We need the main member of a painting robot's forearm. Use its elbow end as datum.

It sits in a 40.1 mm socket, 56 mm deep, at the elbow, and in another, 54 mm deep, at the wrist. The socket floors are 808 mm apart. A yoke 36 mm long, also bored 40.1 mm, slides on to it, centred at 248 mm. M6 screws cross it level at 16, 42 and 248 mm, and upright at 768 and 792 mm. The sockets are glued as well.

The wrist pivot lies 38 mm beyond the far end and carries 6 kg. The wrist's cylinder adds a bending moment of up to 60 N m along the whole length. In a collision the elbow's drive can load the wrist pivot with 600 N. The arm lifts this part, so weight counts. Paint mist; six a year.

Both ends sit in round sockets, so a standard drawn tube does the job: 6061-T6, 40 mm outside, 3 mm wall, sawn to 808 mm and cross-drilled. Drawn tube can come 0.1 mm or more over size or out of round, too tight for the 40.1 mm bores; ease such a tube with emery cloth until the yoke slides to its place and both ends enter their sockets.

Bending is worst at the mouth of the elbow socket, 790 mm from the wrist pivot: 6 x 9.81 x 0.79 + 60 = 107 N m in normal work, and 600 x 0.79 + 60 = 534 N m in a collision. The section modulus is 3,000 mm³, which gives 36 and 178 MPa; the alloy yields at about 240 MPa.

The five cross holes are 6.2 mm, clear of the M6 thread, so the screws clamp the sockets and don't cut into the tube. All of them lie inside a socket or the yoke, where the wall is backed up. The outside stays plain, so the yoke can slide on from the wrist end.

The part in build123d (millimetres):

```python
"""Forearm tube, along x with z up. The origin is the elbow's pivot, 74 mm beyond the tube's elbow end; the wrist lies toward -x."""

import math
from build123d import *

X, Y, Z = Vector(1, 0, 0), Vector(0, 1, 0), Vector(0, 0, 1)
UPRIGHT = (Align.CENTER, Align.CENTER, Align.MIN)
FORE_L = 920
HEAD_FRONT = -130
SOCKET_DEPTH = 56
FORE_D = 40
FORE_WALL = 3
FORE_BOLTS = (-116, -90)
YOKE_X = -322
WRIST_SOCKET = (38, 92)
WRIST_BOLTS = (54, 78)


def hole(places, into, d, depth, lead=0.0, mode=Mode.SUBTRACT):
    """Flat-bottomed holes from points of a face; lead chamfers their mouths."""
    with Locations(*[Plane(p, z_dir=into) for p in places]):
        Cylinder(d / 2, depth, align=UPRIGHT, mode=mode)
        if lead:
            Cone(d / 2 + lead, d / 2, lead, align=UPRIGHT, mode=mode)


def boss(places, along, d, height, draft=0.0):
    with Locations(*[Plane(p, z_dir=along) for p in places]):
        if draft:
            Cone(d / 2, d / 2 - height * math.tan(math.radians(draft)), height, align=UPRIGHT)
        else:
            Cylinder(d / 2, height, align=UPRIGHT)


FORE_TUBE = (WRIST_SOCKET[0] - FORE_L, HEAD_FRONT + SOCKET_DEPTH)


def forearm_tube(d, wall, ends):
    boss([(ends[0], 0, 0)], X, d, ends[1] - ends[0])
    hole([(ends[0], 0, 0)], X, d - 2 * wall, ends[1] - ends[0])


with BuildPart() as tube:
    forearm_tube(FORE_D, FORE_WALL, FORE_TUBE)
    hole([(x, -FORE_D, 0) for x in (*FORE_BOLTS, YOKE_X)], Y, 6.2, 2 * FORE_D)
    hole([(x - FORE_L, 0, -FORE_D) for x in WRIST_BOLTS], Z, 6.2, 2 * FORE_D)

result = tube.part
```
